Three legs carry a satellite's telescope, about 17 kg, on an aluminium floor. They stand evenly round a circle of 125 mm radius. Datum: the floor's top, on that circle.

- **Below:** the 16 mm floor, with a 4 mm dowel at the datum. It can take M6 screws from below.
- **Above:** an insulating pad whose underside lies at 191 mm. An M6 screw comes down on the datum's axis and reaches 12 mm into the leg. A 4 mm dowel sits 11 mm beside it along the circle.
- **Room:** 125 mm along the circle, between two boxes.

At 20 g the worst leg takes 2.2 kN along the circle at its top, or 2.6 kN along its length. The floor grows up to 0.07 mm outward from the telescope's plate; that must not strain the mirrors. A leg may leak 0.05 W/K at most. We need 15 a year.

Stiff along the circle but yielding across it: that calls for a flat A-frame standing tangent to the circle. It is 110 mm wide at the foot, 34 at the head and 12 thick.

Two struts, 13 mm wide, take the side load. At the foot they work 97 mm apart: 2.2 kN × 169 / 97 = 3.8 kN, or about 25 MPa along each strut. Their centre lines meet 36 mm above the leg's top, so the load bends them too: 2.2 kN × 36 mm = 79 N m, some 20 N m at each of the four strut ends, or 60 MPa on 12 × 13 mm. Together that is about 85 MPa, a third of the 275 MPa at which grade 2 titanium yields. Across the circle only the 12 mm thickness resists, so 0.07 mm of floor growth pushes the telescope with less than 100 N.

Heat picks the metal. Two struts of 156 mm² and 150 mm long leak about 0.035 W/K in titanium. In aluminium they would leak ten times that.

The leg is milled from grade 2 plate, with 7 mm radii in the window. Above the window 22 mm of solid metal remains for the M6 thread. Two M6 threads in the foot, 90 mm apart, take the tipping. Both dowel seats are reamed to 3.98 mm, so the dowels stay in the leg when the telescope is lifted out.

The part in CadQuery (millimetres):

```python
"""Telescope leg."""

import cadquery as cq

PITCH = {3: 0.5, 4: 0.7, 5: 0.8, 6: 1, 8: 1.25, 10: 1.5}
LEAD_IN = 0.3
PRESS = 0.02  # a hole that grips a dowel pin is reamed so much under size
BASE_T = 16
LOCATOR_D = 4
LOCATOR_L = 20
LEAF_FILLET = 7
LEG_SPREAD = 90
LEG_T = 12
LEG_STRUT = 13
LEG_PAD_T = 3
LEG_HEAD = 17
LEG_DOWEL_Y = 11
BACK_Z = 210
BACK_T = 22


def turned(points):
    """A hole's solid, from its (radius, z) profile."""
    return cq.Workplane("XZ").polyline(points).close().revolve(360, (0, 0, 0), (0, 1, 0))


def flip(hole):
    return hole.rotate((0, 0, 0), (1, 0, 0), 180)


def locator():
    """The hole that a dowel is pressed into, from the origin up, with a lead-in and a drill point."""
    d, depth = LOCATOR_D - PRESS, LOCATOR_L / 2
    return turned([(0, 0), (d / 2 + LEAD_IN, 0), (d / 2, LEAD_IN), (d / 2, depth), (0, depth + 0.3 * d)])


def tap_hole(d, length, grip):
    """A screw's thread, from the origin up: blind and two pitches past the tip."""
    depth = length - grip + 2 * PITCH[d]
    core, bottom = (d - PITCH[d]) / 2, depth + 2.5 * PITCH[d]
    return turned([(0, 0), (d / 2, 0), (d / 2, depth), (core, depth), (core, bottom), (0, bottom)])


def make_telescope_leg():
    """An A-frame: stiff along the circle, and soft across it so that the base can't strain the mirrors."""
    height, foot, head, sole = BACK_Z - LEG_PAD_T - BASE_T, LEG_SPREAD / 2 + 10, LEG_HEAD, 22
    half = foot - LEG_STRUT
    side = cq.Workplane("YZ", origin=(-LEG_T / 2, 0, 0))

    window = (
        side.polyline([(-half, sole), (half, sole), (0, height)])
        .close()
        .extrude(LEG_T)
        .edges("|X")
        .fillet(LEAF_FILLET)
    )
    leg = (
        side.polyline([(-foot, 0), (foot, 0), (foot, sole), (head, height), (-head, height), (-foot, sole)])
        .close()
        .extrude(LEG_T)
        .cut(window)
    )

    leg_screw = tap_hole(6, 20, BASE_T - 7)
    for y in (-LEG_SPREAD / 2, LEG_SPREAD / 2):
        leg = leg.cut(leg_screw.translate((0, y, 0)))
    back_screw = tap_hole(6, 30, BACK_T - 7 + LEG_PAD_T)
    leg = leg.cut(flip(back_screw).translate((0, 0, height)))

    leg = leg.cut(locator())
    return leg.cut(flip(locator()).translate((0, LEG_DOWEL_Y, height)))


result = make_telescope_leg()
```
